We need a housing for the encoder at the back of a motor that stands in coolant spray and wood dust (IP65). It also carries the encoder's cable socket.

Datum: the rear shield's face, z = 0 on the shaft axis, z to the rear, y up. The shield offers a spigot 75.96 in diameter and 6 high with an O-ring of 1.5 cord in a groove 1.13 deep, and M4 threads at (±35, 35) and (±18.5, -46). Encoder and cable slack fill a radius of 29 from z = 6 to 42.

The socket's 38 mm square flange lies on the plane y = 55, over its own gasket, with its axis at z = 23. It has four M3 screws on a 31 square, and solder cups that hang 9 below the plane. Wires must reach it from inside. Stay within the motor's 110 square and 80 behind the shield. Only hand forces from the plug act on it. Quantity: 20,000 a year.

A sealed pot with a flat socket seat on its side, 20,000 times a year, suits pressure die casting in A380. One slide forms the socket's well.

The pot is 83 mm across and 51 long. Its end wall is 3 mm thick, and its inside ends at z = 48, clear of the cable slack. The mouth is bored to 76 mm for 7 mm, with a lead-in that keeps the O-ring from being cut. The cord is squeezed to 1.15 mm.

The socket pad is 40.5 wide and ends flat at y = 55. Its well is 23 deep and breaks into the pot, so the wires rise straight to the cups. The well is cross-shaped, which leaves metal in each corner for an M3 thread. Pockets from both ends core out the pad below those threads, since heavy lumps would shrink and leave pores. Four 4 mm ears take the M4 screws. The outside tapers by 1° and has low fins on its flanks.

CAD program (FreeCAD, mm):

```python
"""Encoder cover."""

import math
import FreeCAD as App
import Part
from FreeCAD import Vector

CLEARANCE = {3: 3.4, 4: 4.5, 5: 5.5}
DRAFT_IN = 3
FLANGE = 110
FLANGE_T = 12
SPIGOT_H = 6
LEAD_IN = 0.58
HOUSING_L = 144
REAR_Z = FLANGE_T + HOUSING_L
REAR_T = 12
COVER_Z = REAR_Z + REAR_T
COVER_L, COVER_D, COVER_BORE, COVER_END = 51, 83, 76, 3
COVER_EARS, EAR_T = [(35, 35), (-35, 35), (18.5, -46), (-18.5, -46)], 4
SIGNAL_SOCKET_Z = 191
PEDESTAL = 39.5
SOCKET_PITCH = 31
SOCKET_HOLES = [(i * SOCKET_PITCH / 2, j * SOCKET_PITCH / 2) for i in (1, -1) for j in (1, -1)]
SOCKET_LAND = 5.5
Z = Vector(0, 0, 1)


def tan(degrees):
    return math.tan(math.radians(degrees))


def rounding(before, corner, after):
    """Start, middle and end of the arc that rounds a corner (x, y, radius); a plain corner is one point."""
    here = Vector(corner[0], corner[1], 0)
    if len(corner) < 3:
        return [here]
    back, on = ((Vector(other[0], other[1], 0) - here).normalize() for other in (before, after))
    half = back.getAngle(on) / 2
    reach = corner[2] / math.tan(half)
    middle = (back + on).normalize() * (corner[2] * (1 / math.sin(half) - 1))
    return [here + back * reach, here + middle, here + on * reach]


def outline(corners, z=0):
    """A wire through the corners at height z; a third number rounds that corner."""
    turns = [rounding(corners[k - 1], corner, corners[(k + 1) % len(corners)]) for k, corner in enumerate(corners)]
    turns = [[point + Vector(0, 0, z) for point in turn] for turn in turns]
    edges = []
    for last, turn in zip(turns[-1:] + turns[:-1], turns):
        if (turn[0] - last[-1]).Length > 1e-6:
            edges.append(Part.LineSegment(last[-1], turn[0]).toShape())
        if len(turn) == 3:
            edges.append(Part.Arc(*turn).toShape())
    return Part.Wire(edges)


def round_piece(corners):
    """A round piece from its (r, z) section."""
    section = outline(corners)
    section.rotate(Vector(0, 0, 0), Vector(1, 0, 0), 90)
    return Part.Face(section).revolve(Vector(0, 0, 0), Z, 360)


def rectangle(x, y, length, width, radius, z):
    """A rectangle with rounded corners around (x, y)."""
    sides = ((-1, -1), (1, -1), (1, 1), (-1, 1))
    return outline([(x + i * length / 2, y + j * width / 2, radius) for i, j in sides], z)


def drafted_block(x, y, length, width, radius, height, draft):
    """A block up from z = 0 that narrows with the draft."""
    d = height * tan(draft)
    top = rectangle(x, y, length - 2 * d, width - 2 * d, radius - d, height)
    return Part.makeLoft([rectangle(x, y, length, width, radius, 0), top], True, True)


def slot(start, end, radius, z):
    """A slot between the centres of its two end arcs."""
    a, b = Vector(start[0], start[1], z), Vector(end[0], end[1], z)
    along = (b - a).normalize() * radius
    side = Vector(-along.y, along.x, 0)
    return Part.Wire([
        Part.LineSegment(a - side, b - side).toShape(),
        Part.Arc(b - side, b + along, b + side).toShape(),
        Part.LineSegment(b + side, a + side).toShape(),
        Part.Arc(a + side, a - along, a - side).toShape(),
    ])


def drafted_slot(start, end, radius, z, height):
    """A slot-shaped block from z, up or down, that narrows with the draft."""
    d = abs(height) * tan(DRAFT_IN)
    return Part.makeLoft([slot(start, end, radius, z), slot(start, end, radius - d, z + height)], True, True)


def cross(half, arm, notch, tip_r, root_r):
    """The corners of a square whose four corners are notched, to leave metal for the socket's screws."""
    quarter = [(half, arm, tip_r), (notch, arm, root_r), (arm, notch, root_r), (arm, half, tip_r)]
    return [(c * x - s * y, s * x + c * y, r) for c, s in ((1, 0), (0, 1), (-1, 0), (0, -1)) for x, y, r in quarter]


def socket_well(depth):
    """The cored room under a round socket, down from z = 0, which leaves a boss for each screw."""
    d = depth * tan(DRAFT_IN)
    mouth = outline(cross(16.5, 10.8, 13.5, 1.5, 2))
    floor = outline(cross(16.5 - d, 10.8 - d, 13.5 - d * tan(22.5), 1.5 - d, 2 + d), -depth)
    return Part.makeLoft([mouth, floor], True, True)


COVER_PAD = App.Placement(
    Vector(0, FLANGE / 2, SIGNAL_SOCKET_Z - COVER_Z),
    App.Rotation(Vector(-1, 0, 0), Vector(0, 0, 1), Vector(0, 1, 0), "ZXY"),
)
PAD_L = SIGNAL_SOCKET_Z - COVER_Z + PEDESTAL / 2 + 0.5
WELL_REACH, POCKET_DEPTHS = 23, (10.5, 8)


def socket_pad():
    """The pad that carries the socket, with drafted sides"""
    half, y = (PEDESTAL + 1) / 2, 33
    top = half - PAD_L * tan(1)
    section = [Vector(-half, y, 0), Vector(half, y, 0), Vector(top, y, PAD_L), Vector(-top, y, PAD_L), Vector(-half, y, 0)]
    return Part.Face(Part.makePolygon(section)).extrude(Vector(0, FLANGE / 2 - y, 0))


def pad_pockets(z, depth):
    """The pockets that core the pad's corners out from one end, under the socket's screws"""
    y = FLANGE / 2 - SOCKET_LAND - 5.5
    return [drafted_slot((x, y - 3.5), (x, y + 3.5), 2, z, depth) for x in (SOCKET_PITCH / 2, -SOCKET_PITCH / 2)]


def pad_relief():
    """Thins the pad's front wall"""
    return drafted_block(0, 46, 21, 10, 2, 2.5, 10)


def cover_room():
    return round_piece([(0, 0), (COVER_BORE / 2 - 0.5, 0), (36.2, COVER_L - COVER_END, 2), (0, COVER_L - COVER_END)])


def gap_floor(height):
    """Floor of the lowest gap between the fins, with drafted sides and a conical root where each meets the lowest fin"""
    y = -30.3
    d = height * tan(1)
    floor = Part.makeBox(4, 5, height, Vector(26.4, -32, 0))
    for x, inward, turn in ((26.4, d, -90), (30.4, -d, 180)):
        section = [Vector(x, y, 0), Vector(x, y, height), Vector(x + inward, y, height), Vector(x, y, 0)]
        draft = Part.Face(Part.makePolygon(section)).extrude(Vector(0, -27 - y, 0))
        root = Part.makeCone(0, d, height, Vector(x, y, 0), Z, 90)
        root.rotate(Vector(x, y, 0), Z, turn)
        floor = floor.cut(draft).cut(root)
    return floor


r = COVER_D / 2
cover = round_piece([(0, 0), (r, 0), (r - COVER_L * tan(1), COVER_L, 3), (0, COVER_L)])
cover = cover.fuse(socket_pad())

# cooling fins
fins = []
for i in (1, -1):
    for y, root in ((19, 32), (-19, 32), (-25.5, 28), (-32, 21.5)):
        fins.append(drafted_block(i * (root + 41) / 2, y, 41 - root, 3.4, 1.2, COVER_L - 5, 1))
    fins.append(drafted_block(i * 26, 34.5, 3.4, 14, 1.2, COVER_L - 5, 1))
floor = gap_floor(COVER_L - 5)
fins += [floor, floor.mirror(Vector(0, 0, 0), Vector(1, 0, 0))]
cover = cover.fuse(fins)

# side panels
cover = cover.fuse([drafted_block(x, 0, 5.4, 22, 1.5, COVER_L - 7, 1) for x in (39.5, -39.5)])

ears = [drafted_slot((0.76 * x, 0.76 * y), (x, y), 5, 0, EAR_T) for x, y in COVER_EARS]
cover = cover.fuse(ears).removeSplitter()

cover = cover.cut(cover_room())
cover = cover.cut(round_piece([
    (0, 0),
    (COVER_BORE / 2 + LEAD_IN, 0),
    (COVER_BORE / 2, 1),
    (COVER_BORE / 2, SPIGOT_H + 1),
    (0, SPIGOT_H + 1),
]))
cover = cover.cut([Part.makeCylinder(CLEARANCE[4] / 2, EAR_T, Vector(x, y, 0)) for x, y in COVER_EARS])
cover = cover.cut(pad_pockets(0, POCKET_DEPTHS[0]) + pad_pockets(PAD_L, -POCKET_DEPTHS[1]) + [pad_relief()])
cover = cover.cut(socket_well(WELL_REACH).transformed(COVER_PAD.toMatrix()))
cover = cover.cut([
    Part.makeCylinder(3 / 2, SOCKET_LAND + 2, COVER_PAD.multVec(Vector(x, y, 0)), Vector(0, -1, 0))
    for x, y in SOCKET_HOLES
])

result = cover.removeSplitter()
Part.show(result)
```
